Wanted: the collar between spindle and wafer chuck of a spin coater. It carries and drives the chuck, and keeps resist and solvent that run down past it off the bearing seal below.

Heights are from the spindle's shoulder, 11.95 mm across. Above it the spindle is 9.97 mm, with a flat 4.5 mm from the axis, 5 mm long and centred at 7.5 mm. The chuck's 28 mm foot must sit at 11.5 mm, and its top may run out by 0.02 mm. Two 3 mm pins, 14 mm long, knurled at the foot and 10 mm either side of the axis, must stand 8 mm above that seat.

Below is the fixed bearing cap: a 28 mm boss with the seal reaches −1.9 mm, screw heads within 25 mm of the axis reach −0.9 mm, and the cap's top lies at −4.9 mm. The cup's floor hangs at 8 mm, outside a radius of 27.5 mm.

Speed is 6,000 rpm. Ramps take 0.45 N m, and the motor can peak at 1.9 N m. We need 100 a year.

The chuck copies every error of its seat, so the collar's two seating faces are lapped parallel within 0.005 mm. It is turned from 6061, which adds little inertia, and anodised black against the solvents.

The hub is 28 mm across, the same as the chuck's foot, and 11.5 mm high. An M4 set screw bears on the spindle's flat, so the collar cannot creep round. The pins press into 2.95 mm holes that end after 6 mm; a chuck pushed down hard cannot drive them deeper. At the motor's peak each pin passes 1.9 / (2 × 0.010) = 95 N.

Round the hub's foot a 56 mm roof covers the cap's seal and screws. Its top slopes outward, and at 6,000 rpm its edge moves at 0.028 × 628 = 17.6 m/s, which throws liquid off into the well under the cup. A 2 mm thick skirt hangs 3 mm down. That is 1.1 mm below the top of the seal's boss, so drops that fly in level cannot reach the seal, and it still clears the cap by 1.9 mm.

The part in FreeCAD (millimetres):

```python
"""Drip collar. It seats and drives the chuck. Its skirt roofs the bearing cap's seal and screws, and throws what comes down the cup's neck into the well."""

import FreeCAD as App
import Part
from FreeCAD import Vector

EDGE = 0.3
COLLAR_D, COLLAR_H, COLLAR_WALL, COLLAR_SKIRT, COLLAR_CROWN = 56, 11.5, 2, 3, 3.5
SET_SCREW_D = 4
FLAT_UP = 7.5
FLAT_R = 4.5
PIN_L = 14
PIN_PROUD = 8
PIN_CIRCLE = 20
PIN_SEAT_D = 2.95
NOSE_D = 10
CHUCK_D = 28
TO_FRONT = Vector(0, -1, 0)
NOSE_FLAT = Vector(0, -FLAT_R, FLAT_UP)  # from the drip collar's seat


def pair(across, at=(0, 0)):
    return [(at[0] + i * across / 2, at[1]) for i in (-1, 1)]


PINS = pair(PIN_CIRCLE)


def half_section(*points):
    """The half section of a round piece, as (radius, height)."""
    corners = [Vector(r, 0, z) for r, z in points]
    return Part.Face(Part.makePolygon(corners + corners[:1]))


def land(r, low, high, below=0, above=0, slope=1):
    """One diameter of a turned outline, with a chamfer below and above: negative in a bore, and slope times as long as deep."""
    start = [(r - below, low), (r, low + abs(below) * slope)] if below else [(r, low)]
    finish = [(r, high - abs(above) * slope), (r - above, high)] if above else [(r, high)]
    return start + finish


COLLAR_OUTSIDE = [*land(COLLAR_D / 2, -COLLAR_SKIRT, COLLAR_WALL, EDGE), *land(CHUCK_D / 2, COLLAR_CROWN, COLLAR_H, 0, EDGE)]
COLLAR_INSIDE = [*land(COLLAR_D / 2 - COLLAR_WALL, -COLLAR_SKIRT, 0, -EDGE), *land(NOSE_D / 2, 0, COLLAR_H, -0.2)]

collar = half_section(*COLLAR_OUTSIDE, *reversed(COLLAR_INSIDE)).revolve(Vector(0, 0, 0), Vector(0, 0, 1), 360)
collar = collar.cut(Part.makeCylinder(SET_SCREW_D / 2, CHUCK_D / 2, NOSE_FLAT, TO_FRONT))
for x, y in PINS:
    # blind, so that a chuck cannot push the pins down
    collar = collar.cut(Part.makeCylinder(PIN_SEAT_D / 2, PIN_L - PIN_PROUD, Vector(x, y, COLLAR_H), Vector(0, 0, -1)))

result = collar
Part.show(result)
```
